Job: hold a thin formed guard in front of a robot's shin, and keep its keel from giving way when someone pushes it with about 100 N. Number: 60 a year.

Take the knee axis as zero, y to the back, z up, x = 0 the middle.
- The guard is 2.2 sheet. Its inner face in the middle lies at about y = -73 at z = -54, y = -66 at z = -150 and y = -52 at z = -260.
- The shin's front face lies at y = -28 at z = -54 and y = -18 at z = -260.
- The shin has two 3.4 holes from front to back, at z = -54 and -260. Screw heads seat in them from behind, at y = -20 and -12.

The guard must come off with a screwdriver, and no screw may show in front.

Two posts do the holding, one in front of each hole in the shin. They are 14 across, about 45 and 34 long, and end on the shin's sloping front, so the guard is seated as the screws draw up. Thread-forming 2.9 x 16 screws come from behind into 2.3 holes and get 8 mm or more of plastic.

Between the posts a web 4 thick runs down the keel. It backs the sheet where a push lands, and joins the posts so that they are bonded in at the right distance. Its back edge is straight at y = -36, well clear of the shin.

Everything in front follows the guard's inner face, less 0.15 for glue. That face curves, the posts stand square, and 60 a year pay for no mould, so it is printed in PA12 powder. It is hidden, so it isn't painted.

The part in CadQuery (millimetres):

```python
"""Guard rib."""

import math
import cadquery as cq


def sin(degrees):
    return math.sin(math.radians(degrees))


def cos(degrees):
    return math.cos(math.radians(degrees))


def polar(radius, degrees):
    return radius * cos(degrees), radius * sin(degrees)


SHIN = 395
SHIN_SKIN = ((-392, 27, -27), (-335, 33, -43), (-250, 42, -60), (-150, 54, -75), (-70, 65, -82), (-10, 69, -84), (40, 70, -88))
FORMED = 2.2  # vacuum-formed shells
SEAM = 0.15  # glue line, and half the gap between covers
CORE = 2.3
KNEE_SQUARE = 70  # knee bend, in degrees, at which the line from the knee axis to the shin's upper pin stands square to the thigh
CRANK = 45  # from the knee axis to that pin
KNEE_PIN = polar(CRANK, 180 - KNEE_SQUARE)  # on the shin
GUARD_SCREWS = [(-20, -54), (-12, -260)]  # y of the head's seat, z


def even(rows, count):
    """Rows at even steps, on curves that pass through the given ones and never overshoot them."""
    steps = [math.hypot(b[0] - a[0], max(abs(v - u) for u, v in zip(a[1:], b[1:]))) for a, b in zip(rows, rows[1:])]
    rates = [[(v - u) / h for u, v in zip(a, b)] for a, b, h in zip(rows, rows[1:], steps)]
    slopes = [rates[0], *([2 * p * q / (p + q) if p * q > 0 else 0 for p, q in zip(a, b)] for a, b in zip(rates, rates[1:])), rates[-1]]
    out = []
    for i in range(count):
        s, k = i * sum(steps) / (count - 1), 0
        while k < len(steps) - 1 and s > steps[k]:
            s, k = s - steps[k], k + 1
        t, h = s / steps[k], steps[k]
        out.append([(1 + 2 * t) * (1 - t) ** 2 * a + t * (1 - t) ** 2 * h * p + t * t * (3 - 2 * t) * b + t * t * (t - 1) * h * q
                    for a, b, p, q in zip(rows[k], rows[k + 1], slopes[k], slopes[k + 1])])
    return out


def creased(z, front, *sizes):
    """Points round a symmetric level section: y of the front, (x, y, softness) of each crease on the left, y of the back."""
    left = [(cq.Vector(x, y, z), soft) for x, y, soft in zip(sizes[0:-1:3], sizes[1::3], sizes[2::3])]
    corners = [(cq.Vector(0, sizes[-1], z), 0.33), *((cq.Vector(-p.x, p.y, z), soft) for p, soft in left[::-1]), (cq.Vector(0, front, z), 0.33), *left]
    guide = []
    for k, (p, soft) in enumerate(corners):
        guide += [p + (corners[k - 1][0] - p) * soft, p + (corners[(k + 1) % len(corners)][0] - p) * soft]
    guide = [q for a, b in zip(guide, guide[1:] + guide[:1]) for q in (a, (a + b) * 0.5)]
    return [(guide[k - 1] + guide[k] * 4 + guide[(k + 1) % len(guide)]) * (1 / 6) for k in range(len(guide))]


def skin(rows, wall, section, count):
    """The room inside a smooth skin through rows that rise in z. It runs past both ends."""
    rings = [section(*row) for row in even(rows, count)]
    inner = []
    for i, ring in enumerate(rings):
        below, above = rings[max(i - 1, 0)], rings[min(i + 1, count - 1)]
        normals = [(ring[(k + 1) % len(ring)] - ring[k - 1]).cross(above[k] - below[k]).normalized() for k in range(len(ring))]
        inner.append([p - n * wall for p, n in zip(ring, normals)])
    for end, way in ((0, -1), (-1, 1)):
        z = rings[end][0].z + way * wall
        inner[end] = [cq.Vector(p.x, p.y, z) for p in inner[end]]
    return cq.Solid.makeLoft([
        cq.Wire.assembleEdges([cq.Edge.makeSpline(ring, periodic=True, parameters=list(range(len(ring) + 1)))])
        for ring in inner
    ])


FAR = 500


def lever(*eyes):
    """The outline that runs anticlockwise round circles (u, v, radius), across X."""
    normals = []
    for (u0, v0, r0), (u1, v1, r1) in zip(eyes, eyes[1:] + eyes[:1]):
        normals.append(math.degrees(math.atan2(v1 - v0, u1 - u0) - math.acos((r0 - r1) / math.hypot(u1 - u0, v1 - v0))))
    outline = cq.Workplane("YZ")
    for i, ((u, v, r), come, go) in enumerate(zip(eyes, normals[-1:] + normals, normals)):
        sweep = (go - come) % 360
        start, middle, end = [(u + r * cos(come + sweep * t), v + r * sin(come + sweep * t)) for t in (0, 0.5, 1)]
        outline = outline.lineTo(*start) if i else outline.moveTo(*start)
        outline = outline.threePointArc(middle, end)
    return outline.close()


def shin_section(z, half, crest):
    """A keel in front, and sides that open toward the back, where the guard is trimmed."""
    return creased(z, crest - 3, 0.66 * half, 0.66 * crest, .33, half, 14, .3, half + 3, 44, .2, 60)


def shin_guard(wall):
    return skin(SHIN_SKIN, wall, shin_section, 12)


def shin_outline():
    return lever((*KNEE_PIN, 12.5), (-6, -5, 24), (0, -SHIN, 11), (0, 0, 21))


spots = [(0, z) for y, z in GUARD_SCREWS]
top, bottom = spots[0][1], spots[1][1]

web = (
    cq.Workplane("XZ", origin=(0, -36, 0))
    .moveTo(0, (top + bottom) / 2)
    .rect(4, top - bottom)
    .extrude(FAR - 36)
)
rib = (
    cq.Workplane("XZ")
    .pushPoints(spots)
    .circle(14 / 2)
    .extrude(FAR)
    .union(web)
    .intersect(cq.Workplane(obj=shin_guard(FORMED + SEAM)))
    .cut(shin_outline().extrude(FAR, both=True))
)
for y, z in GUARD_SCREWS:
    rib = rib.cut(cq.Workplane("XZ", origin=(0, 0, z)).circle(CORE / 2).extrude(18 - y))

result = rib
```
